- Covers as much as it can of the gap between arm and deck at a quadcopter's front corner, so that twigs and strap ends don't catch, and cushions the deck's corner.
- Datum: axis of a 5 mm post at the arm's top face; x points outward along the 20 mm wide arm.
- Deck: 3 mm thick, underside at z 25. Its 90° corner points outward and is rounded to a 4 mm radius; its sides would meet at x 5.4.
- Two deck windows taper towards points at x -14.4, y ±3.5, but their tips are rounded to a 1.6 mm radius. Their inner edges run parallel to x; their outer edges open at 15°.
- Motor wires on the arm pass the post 4.2 mm from its axis. They reach z 3.1 from there to x -36, then climb to z 11.7 at x -53 and stay below that further inboard. A cable tie round them at x -31 reaches z 4.2.
- A plug 18 mm wide and 7 mm high starts at x 12.
- A propeller passes overhead; stay below z 30.
- It must go on without tools, before the deck is fitted. 2,000 a year.

A knock should bend this part, not break it, so it is TPU. Two thousand a year pay for a simple two-plate mould.

It is a hollow cover, open below, 88 mm long and 20 mm wide, with 1.6 mm walls and 1° of draft. A sleeve inside runs the full 25 mm of the post. Its 4.9 mm bore grips the 5 mm post, so no screw is needed. Two 3 mm pegs, 2.5 mm high, enter the tips of the deck's windows and stop the cover turning.

The top is notched 3 mm deep round the deck's corner with 0.25 mm of play along x. The nose beyond it stands level with the deck and shields the corner.

The lower edge follows what lies beneath. It is 4 mm up from x 3 to x -28 to clear the wires, then slopes to 13 mm at x -50, which takes it 1 mm above the cable tie at x -31 and over the wires where they climb. Outboard it slopes up to 8.7 mm at x 12 and stays level from there to the nose, 1.7 mm above the plug. A plainer edge, 13 mm up all the way inboard of x -9.5 and climbing to 16.5 mm at the nose, would leave up to 10 mm open above the wires and 9.5 mm above the plug.

CAD program (CadQuery, mm):

```python
"""Wing fairing. Is pushed over a front post, between the arm and the deck; two pegs in the wing keep it in line."""

import math
import cadquery as cq

PLATE = 3
POST_L = 25
POST_R = 141
WING = [(90, 103.5, 4), (103.5, 103.5, 4), (103.5, 90, 4), (70.5, 33, 6)]
DRAFT = 0.6
FAIRING_NOSE, FAIRING_TAIL, FAIRING_W, FAIRING_CORNER, FAIRING_BROW = 27, -61, 20, 2.6, (7, 4)  # about the post
FAIRING_EDGE = [(FAIRING_NOSE, 8.7), (12, 8.7), (3, 4), (-28, 4), (-50, 13), (FAIRING_TAIL, 13)]  # follows the plug, the wires and their tie
FAIRING_WALL, FAIRING_PLAY, FAIRING_BORE, FAIRING_DRAFT, SLEEVE_D = 1.6, 0.25, 4.9, 1, 8  # the bore grips the post
PEG_AT, PEG_D, PEG_H = (-26.5, 5.1), 3, 2.5  # in the tips of the wing's two windows


def fairing_block(inset):
    """The fairing's skin, or with an inset its hollow, before the lower edge is cut; the notch takes the tip of the deck's wing."""
    tip, top = WING[1][0] * math.sqrt(2) - POST_R + FAIRING_PLAY + inset * math.sqrt(2), POST_L + PLATE - inset
    outline = (
        cq.Sketch()
        .rect(FAIRING_NOSE - FAIRING_TAIL - 2 * inset, FAIRING_W - 2 * inset)
        .vertices()
        .fillet(FAIRING_CORNER - inset)
        .reset()
    )
    block = (
        cq.Workplane("XY", origin=((FAIRING_NOSE + FAIRING_TAIL) / 2, 0, 0))
        .placeSketch(outline)
        .extrude(top, taper=FAIRING_DRAFT)
    )
    nose, run, drop = FAIRING_NOSE - inset / 4, *FAIRING_BROW
    brow = (
        cq.Workplane("XZ")
        .polyline([(nose - run, top), (nose, top - drop), (nose, top)])
        .close()
        .extrude(FAIRING_W, both=True)
    )
    notch = (
        cq.Workplane("XY", origin=(0, 0, top - PLATE))
        .polyline([(tip, 0), (tip - FAIRING_W, FAIRING_W), (FAIRING_TAIL, FAIRING_W), (FAIRING_TAIL, -FAIRING_W), (tip - FAIRING_W, -FAIRING_W)])
        .close()
        .extrude(PLATE)
    )
    return block.cut(brow).cut(notch)


lean = POST_L * math.tan(math.radians(DRAFT))
below = (
    cq.Workplane("XZ")
    .polyline([(FAIRING_TAIL, 0), (FAIRING_NOSE, 0), *FAIRING_EDGE])
    .close()
    .extrude(FAIRING_W, both=True)
)
fairing = (
    fairing_block(0)
    .cut(fairing_block(FAIRING_WALL))  # open below
    .cut(below)
    .union(cq.Workplane(obj=cq.Solid.makeCone(SLEEVE_D / 2, SLEEVE_D / 2 + lean, POST_L)))
    .cut(cq.Workplane("XY").circle(FAIRING_BORE / 2).extrude(POST_L + PLATE))
)
for y in (-PEG_AT[1], PEG_AT[1]):
    peg = cq.Solid.makeCone(PEG_D / 2, PEG_D / 2 - 0.3, PEG_H, pnt=cq.Vector(PEG_AT[0], y, POST_L))
    fairing = fairing.union(cq.Workplane(obj=peg))

result = fairing
```
